The hub joins an encoder's glass disc to a motor shaft. Datum: the disc's seat, z = 0, plus to the rear.
- Disc: bore 14.4, 1 thick, bonded on after it is centred. Light crosses it at radius 21.
- Shaft stub: 9.99 mm, ends at z = -2, with an M4 thread. The screw enters from the rear.
- Two bearings of 15 bore, z = -15 to -4, bonded on, with a 0.3 shim ring of 17.8 outside behind them.
- Encoder body: reaches z = -2.5 from radius 10.75 up to radius 15.
- Circuit board: z = 3.5 to 5.1, with a 16 mm hole.
- With everything in place and the encoder live, a fitter turns the hub on the locked shaft to any angle, then holds it while the screw is tightened.
- 4500 r/min, 100 °C. Line pitch on the disc is 0.032 mm, so run-out counts.
- 12,000 a year.

Any wobble between bore, journal and disc seat goes straight into the signal, so I turn all three in one chucking. Brass C360 cuts cleanly at this size and needs no coating.

The hub has to be set at any angle, so there is no key. The M4 screw clamps its inner floor against the end of the stub, and friction holds it. The stub fits a 10 mm bore, and the journal outside is 14.98, a slip fit for the bearings with room for the bonding compound. A shoulder at z = -3.7 takes the shim, which is chosen to set the disc's height.

A flange 24 across and 1.5 thick carries the disc. It stays well inside the light at radius 21 and 1 mm clear of the encoder's body. The neck is 14 across, passes the board's hole with 1 mm all round and ends at z = 9.5. There it has two flats, 12 apart and 3.5 long, for a spanner behind the board.

CAD program (build123d, mm):

```python
"""Disc hub."""

from build123d import *

BASE_AT = -114  # the encoder's front face, from the motor's flange face, minus to the rear
DISC_AT = -129  # the disc's seat, measured likewise; the hub is built with this seat at z = 0, plus to the rear
LEAD_IN, EDGE = 0.5, 0.3
CLEARANCE = {3: 3.4, 4: 4.5, 5: 5.5}
ENCODER_BEARING, ENCODER_SEAT_FIT = (15, 24, 5), 0.02  # 6802, a slip fit inside and outside
BEARING_SPACER = (15.05, 17.8, 1)  # bore, outside, thickness
BEARINGS_LENGTH = 2 * ENCODER_BEARING[2] + BEARING_SPACER[2]
SHIM = (15.05, 17.8, 0.3)  # chosen in steps of 0.02 to set the optical gap
HUB_D, HUB_BORE, HUB_FLOOR, HUB_END, HUB_FLANGE_D, HUB_FLANGE = 14, 10, -2, 9.5, 24, 1.5
HUB_SLEEVE = BASE_AT - DISC_AT + LEAD_IN
HUB_FLATS, HUB_FLATS_LENGTH = 12, 3.5  # behind the board: a spanner turns and holds the hub while the signals are read


def half_section(points, rounds=()):
    """A section through the axis from (radius, z) points; rounds are (radius, z, fillet)."""
    with BuildSketch(Plane.XZ) as section:
        with BuildLine():
            Polyline(*points, close=True)
        make_face()
        for r, z, radius in rounds:
            fillet(section.vertices().sort_by_distance((r, z, 0))[0], radius)
    return section.sketch


HUB_SHOULDER = DISC_AT - BASE_AT + BEARINGS_LENGTH + SHIM[2]
HUB_JOURNAL_R = (ENCODER_BEARING[0] - ENCODER_SEAT_FIT) / 2
HUB_PROFILE = [(HUB_JOURNAL_R - EDGE, -HUB_SLEEVE), (HUB_JOURNAL_R, EDGE - HUB_SLEEVE), (HUB_JOURNAL_R, HUB_SHOULDER), (SHIM[1] / 2, HUB_SHOULDER), (SHIM[1] / 2, -HUB_FLANGE), (HUB_FLANGE_D / 2, -HUB_FLANGE),
               (HUB_FLANGE_D / 2, 0), (HUB_D / 2, 0), (HUB_D / 2, HUB_END - EDGE), (HUB_D / 2 - EDGE, HUB_END)]
HUB_BORE_PROFILE = [(HUB_BORE / 2 + EDGE, -HUB_SLEEVE), (HUB_BORE / 2, EDGE - HUB_SLEEVE), (HUB_BORE / 2, HUB_FLOOR), (CLEARANCE[4] / 2, HUB_FLOOR), (CLEARANCE[4] / 2, HUB_END)]

with BuildPart() as hub:
    revolve(half_section([*HUB_PROFILE, *HUB_BORE_PROFILE[::-1]]), Axis.Z)
    with BuildSketch(Plane.XY.offset(HUB_END)):
        with PolarLocations(HUB_FLATS / 2, 2):
            Rectangle(HUB_D, HUB_D, align=(Align.MIN, Align.CENTER))
    extrude(amount=-HUB_FLATS_LENGTH, mode=Mode.SUBTRACT)

result = hub.part
```
